- Purpose: pass the pull of one central hydraulic cylinder to the two lift levers of a walk-behind machine.
- Datum: the machine's middle, measured along the piece.
- Cylinder eye: at 0, 24 mm wide, 25.2 mm bore. It turns on the piece.
- Levers: 12 mm thick, centred 205 mm to either side, 25 mm bores. The piece must stay fixed in them; 6 mm spring pins fit their cross holes.
- Tie rod eye: centred 272 mm to the right, 10 mm thick, 25.3 mm bore. It turns, and must not come off the end.
- Load: 6.9 kN from the cylinder at each headland turn, and about 1 kN from the tie rod.
- It is put in from the side through all the eyes.
- 200 a year, exposed to mud.

With every bore at 25 mm and side entry, this has to be a plain 25 mm bar. Only the material is left to choose.

The cylinder pulls in the middle of a 410 mm span: 3.43 kN x 205 mm = 703 N m. A 25 mm bar has 1,534 mm³, so it sees 458 MPa. S355 would bend. 42CrMo4, bought hardened and tempered, yields at about 750 MPa and leaves a factor of 1.6.

The bar is sawn to 507 mm and drilled three times for 6 mm pins. Two holes, at 205 mm either side, fix it in the levers. They lie away from the middle, where the bending is greatest. The third, 281 mm to the right, holds a pin 1 mm outside the tie rod's eye.

Zinc plating protects it.

CAD program (CadQuery, mm):

```python
"""Lift beam."""

import cadquery as cq

LIFT_ARM_Y = 205
TIE_Y = -272
PIN_D = 6

cross_holes = (
    cq.Workplane("YZ")
    .pushPoints([(0, TIE_Y - 9), (0, -LIFT_ARM_Y), (0, LIFT_ARM_Y)])
    .circle(PIN_D / 2)
    .extrude(100, both=True)
)

result = (
    cq.Workplane("XY", origin=(0, 0, TIE_Y - 18))
    .circle(25 / 2)
    .extrude(LIFT_ARM_Y + 12 - (TIE_Y - 18))
    .cut(cross_holes)
)
```
